Each pole of a four-pole relay has one moving spring, 1.2 million a year in all, which carries 3 A and presses a silver contact on either of two fixed ones with 0.1 to 0.2 N. Distances are from the armature's hinge. An insulating carrier grips the spring from 4.5 to 9 mm and must key it against pulling out; a lead is soldered on at 2.8 mm. The contact, with a 1 mm shank, sits at 17 mm, 0.39 mm further from the armature than the gripped part. The carrier swings 2.8°, or 0.83 mm at the contact, of which 0.35 mm is open gap. At rest a return spring supplies 1.9 N mm for each pole. Neighbouring springs are 4.4 mm apart and need at least 1.8 mm of air between them.

The spring must conduct, take solder and keep its force, so I stamp it from phosphor bronze. A width of 2.4 mm leaves 2 mm to its neighbour.

The return spring allows 1.9 / 17 = 0.11 N on the break contact. At 0.16 mm thick with 8 mm free, the stiffness is 0.53 N/mm, so this force takes 0.21 mm of bend. The swing then leaves 0.83 - 0.35 - 0.21 = 0.27 mm for the make side, or 0.14 N. The stress at the carrier is 0.14 x 8 / 0.0102 = about 110 MPa, low for this alloy.

A shallow 20° crank, starting at 10 mm, gives the 0.39 mm step. The shape is drawn as it sits at rest; the die bends it 1.7° further to give the preload.

A 1 mm hole at 6.75 mm fills with plastic and keys the leaf. It narrows the current's path to 0.22 mm², but only briefly.

The part in CadQuery (millimetres):

```python
"""Contact leaf."""

from math import cos, radians, sin, tan
import cadquery as cq

BLADE_T = 0.5
BREAK_Y = 9.35
POLE_Y = 4.2
SWING = 2.8
CONTACT_H = 0.45
SHANK_D = 1
LEAF_W, LEAF_T, LEAF_TAIL, LEAF_ARM, LEAF_NOSE, LEAF_LIFT = 2.4, 0.16, 1.4, 17, 1.4, 2.7
MOVING_Y = BREAK_Y - BLADE_T / 2 - 2 * CONTACT_H - LEAF_T / 2
LEAF_STEP = (MOVING_Y - POLE_Y - LEAF_ARM * sin(radians(SWING))) / cos(radians(SWING)) - LEAF_LIFT
LEAF_CRANK = dict(at=10, step=LEAF_STEP, angle=20, radius=0.6)
CARRIER_FROM = 4.5
CARRIER_TO = 9


def cranked(blank, thickness, at, step, angle, radius):
    """Strip of this outline, centred on z = 0, that steps up at y = at."""
    box = blank.val().BoundingBox()
    start, end = box.ymin - 1, box.ymax + 1
    top = at + step / tan(radians(angle))
    h = thickness / 2
    shift = h * tan(radians(angle / 2))
    strip = (
        cq.Workplane("YZ")
        .polyline([
            (start, -h), (at + shift, -h), (top + shift, step - h), (end, step - h),
            (end, step + h), (top - shift, step + h), (at - shift, h), (start, h),
        ])
        .close()
        .extrude(box.xlen, both=True)
    )
    # inside of the two bends, then the outside
    near = cq.selectors.NearestToPointSelector
    strip = strip.edges(near((0, at - shift, h)) + near((0, top + shift, step - h))).fillet(radius)
    strip = strip.edges(near((0, at + shift, -h)) + near((0, top - shift, step + h))).fillet(radius + thickness)
    return strip.intersect(blank)


def leaf_blank(arm):
    length = arm + LEAF_NOSE - LEAF_TAIL
    height = LEAF_STEP + LEAF_T
    blank = (
        cq.Workplane("XY")
        .center(0, LEAF_TAIL + length / 2)
        .rect(LEAF_W, length)
        .extrude(height, both=True)
        .edges("|Z")
        .fillet(0.6)
    )
    holes = (
        cq.Workplane("XY")
        .pushPoints([(0, arm), (0, (CARRIER_FROM + CARRIER_TO) / 2)])  # contact, key in the carrier
        .circle(SHANK_D / 2)
        .extrude(2 * height, both=True)
    )
    return blank.cut(holes)


result = cranked(leaf_blank(LEAF_ARM), LEAF_T, **LEAF_CRANK)
```
